This is the frame of a hand-held locking clamp, and the user's palm closes round its rear. Positions are from the main pivot, a 6.9 mm rivet on which a 7.8 mm thick moving jaw swings with 8.2 kN. A fixed jaw, 8.2 mm thick, enters from above on a 5 mm cross pin 16 mm ahead and 11 mm up, and brings 2 kN at 110 mm ahead. An M10 x 1.5 adjusting screw lies 3 mm above the pivot, parallel to the frame; its tip works between 87 and 124 mm behind, and its head comes as near as 142 mm. A 5 mm thick link hangs from below and bears on the tip with 6.6 kN. It also pushes upward with 2.7 kN, 9.4 mm above the pivot, and its 12 mm cross pin must stay captive. A return spring pulls 38 N from a point 62.5 mm behind and 8 mm up. Workshops are damp; 50,000 a year.

One 3 mm pressing in 16MnCr5 can guide the jaws, carry the link and hold the thread, so no separate nut is needed. The front is a channel 8.3 mm wide inside. It leaves 0.05 mm a side for copper brazing the fixed jaw and 0.25 mm a side for the moving one. Its back is cut away ahead of the pivot so that the fixed jaw can drop in.

Behind, the sheet curls to a 20 mm tube with a flat crown, which takes the link's upward push. The lips leave a 6 mm slot: the link passes, its 12 mm pin does not. The end closes to a 14.5 mm ring, brazed along its seam and tapped for 12.5 mm, with a countersink at the mouth. A 4 mm wide tab lanced from the back holds the spring.

At the pivot the cheeks see 8,200 / (2 x 3 x 6.9) = 198 MPa of bearing pressure. The part is case hardened after brazing and tapping, then nickel plated.

The part in FreeCAD (millimetres):

```python
"""Fixed handle. The origin is on the screw's axis, 3 mm above the main pivot A; x runs rearward, y up, z across."""

import math

import FreeCAD as App
import Part
from FreeCAD import Vector

A = (0, -3)
FRAME_T = 3
LINK_T = 5
FIXED_T = 8.2  # the fixed jaw, brazed between the cheeks
PIN = (-16, 8)
PIN_HOLE = 4.98
THREAD = 10
PITCH = 1.5
MOUTH_D = 12  # the handle's countersink takes the run-out
BRAZE = 0.05  # the gap for the copper
CHEEK_W, TUBE_D, RING_D = FIXED_T + 2 * (BRAZE + FRAME_T), 20, THREAD - PITCH + 2 * FRAME_T  # outside widths
CURL_X, TUBE_X, NECK_X, RING_X, END_X = 66, 73, 121, 129, 140  # the lips keep the link's tail in, even with the jaws shut and the handles wide open
BACK = [(-30, 18.6, CHEEK_W), (16, 13.9, CHEEK_W), (26, 12.6, 14.9), (36, 11.3, 16.3), (47, 10.2, 18.2), (58, 9.6, 19.6), (CURL_X, 9.35, TUBE_D)]  # x, crown, width
CHEEK = [(-27.5, 25, 0), (-27.5, 5, 45), (-19.5, -22.8, 15), (11.5, -16.6, 150), (41, -8.8, 90), (CURL_X, -7.8, 3), (TUBE_X, -9, 3),
         (113.5, -9, 3), (120, -5.3, 7), (128, -7.6, 1), (129.5, -9, 1), (150, -9, 0), (150, 25, 0)]
ROOF = 6.4  # the tube's crown is pressed flat, as a track for the link's tail
BACK_X, THREAD_X, SLOT_W = -1, 126.5, LINK_T + 1  # where the back and the thread begin, and the gap between the lips
TAB_AT, TAB_L, TAB_W, TAB_BEND = (56, 9.7), 10.5, 4, 45  # the spring's tab, lanced from the back
BORE = {"Main rivet": 7}


def outline(corners):
    """A flat face from corners (x, y, radius)."""
    points = [Vector(x, y, 0) for x, y, _ in corners]
    rounds = []  # start, middle and end of each corner's arc
    for i, (_, _, radius) in enumerate(corners):
        corner = points[i]
        if not radius:
            rounds.append((corner, None, corner))
            continue
        before = (points[i - 1] - corner).normalize()
        after = (points[(i + 1) % len(points)] - corner).normalize()
        half = before.getAngle(after) / 2
        reach = radius / math.tan(half)
        middle = corner + (before + after).normalize() * (radius / math.sin(half) - radius)
        rounds.append((corner + before * reach, middle, corner + after * reach))
    edges = []
    for i, (start, middle, end) in enumerate(rounds):
        edges.append(Part.LineSegment(rounds[i - 1][2], start).toShape())
        if middle is not None:
            edges.append(Part.Arc(start, middle, end).toShape())
    return Part.Face(Part.Wire(edges))


def slab(face, z0=-20, z1=20):
    return face.translated(Vector(0, 0, z0)).extrude(Vector(0, 0, z1 - z0))


def holes(places):
    """Holes (place, diameter) right across the clamp."""
    return [Part.makeCylinder(d / 2, 40, Vector(x, y, -20)) for (x, y), d in places]


def arch(x, crown, width, wall, legs=50):
    """A section of the fixed handle's outside or, less the wall, of its inside: two half rounds, the legs' length apart."""
    r = width / 2 - wall
    y = crown - width / 2
    if not legs:
        # the round starts low on one side, which sets how the curl's faces run
        circle = Part.Circle(Vector(x, y, 0), Vector(1, 0, 0), r)
        circle.XAxis = Vector(0, -1, 1)
        return Part.Wire([circle.toShape()])
    low_start, high_start = Vector(x, y - legs, -r), Vector(x, y, -r)
    high_end, low_end = Vector(x, y, r), Vector(x, y - legs, r)
    return Part.Wire([
        Part.LineSegment(low_start, high_start).toShape(),
        Part.Arc(high_start, Vector(x, y + r, 0), high_end).toShape(),
        Part.LineSegment(high_end, low_end).toShape(),
        Part.Arc(low_end, Vector(x, y - legs - r, 0), low_start).toShape(),
    ])


def above(y):
    """All the room over a height, to press a crown flat."""
    return Part.makeBox(400, 40, 100, Vector(-200, y, -50))


def channel(wall):
    """The open front of the fixed handle, as a solid."""
    sections = [arch(*row, wall) for row in BACK]
    front = Part.makeLoft(sections[:2], True, True)
    return front.fuse(Part.makeLoft(sections[1:], True, False, False, 8))


def curl(wall):
    """Where the channel's legs turn in to the tube."""
    sections = [arch(*BACK[-1], wall, legs=8), arch(TUBE_X, TUBE_D / 2, TUBE_D, wall, legs=0)]
    return Part.makeLoft(sections, True, True)


def turned(corners):
    """A solid turned about the screw's axis."""
    return outline(corners).revolve(Vector(0, 0, 0), Vector(1, 0, 0), 360)


def hull():
    """The fixed handle's outside: channel, tube with its flat crown, neck and ring."""
    # drawn below the axis, so that the seam falls in the slot
    tube = turned([(TUBE_X, 0, 0), (TUBE_X, -TUBE_D / 2, 0), (NECK_X, -TUBE_D / 2, 14), (RING_X, -RING_D / 2, 1), (END_X, -RING_D / 2, 0.8), (END_X, 0, 0)])
    return curl(0).fuse(tube).cut(above(ROOF + FRAME_T)).fuse(channel(0))


def hollow():
    """The fixed handle's inside, with the slot between the lips."""
    bore_r = TUBE_D / 2 - FRAME_T
    bore = turned([(TUBE_X, 0, 0), (TUBE_X, -bore_r, 0), (NECK_X, -bore_r, 0), (THREAD_X, -(THREAD - 0.2) / 2, 0), (THREAD_X, 0, 0)])
    slot = Part.makeBox(THREAD_X - CURL_X, 50, SLOT_W, Vector(CURL_X, -50, -SLOT_W / 2))
    return curl(FRAME_T).fuse(bore).fuse(slot).cut(above(ROOF)).fuse(channel(FRAME_T))


def lanced_tab():
    """The opening in the back, and the tab that is bent in from it."""
    x, y = TAB_AT
    opening = Part.makeBox(TAB_L, 2 * TAB_L, TAB_W, Vector(x, y - TAB_L, -TAB_W / 2))
    tab = Part.makeBox(TAB_L, FRAME_T, TAB_W, Vector(0, -FRAME_T, -TAB_W / 2))
    tab = tab.rotated(Vector(0, 0, 0), Vector(0, 0, 1), -TAB_BEND).translated(Vector(x, y, 0))
    return opening, tab


outside = hull()
inside = hollow()

opening, tab = lanced_tab()
back_w = CHEEK_W - 2 * FRAME_T
back = Part.makeBox(40, 60, back_w, Vector(BACK_X - 40, -30, -back_w / 2))
handle = outside.cut(inside).cut(opening).fuse(tab).common(slab(outline(CHEEK))).cut(back)
handle = handle.cut(holes([(A, BORE["Main rivet"]), (PIN, PIN_HOLE)]))

end = Vector(END_X, 0, 0)
forward = Vector(-1, 0, 0)
handle = handle.cut(Part.makeCylinder(THREAD / 2, END_X - NECK_X, end, forward))
handle = handle.cut(Part.makeCone(MOUTH_D / 2, 0, MOUTH_D / 2, end, forward))

result = handle.removeSplitter()
Part.show(result)
```
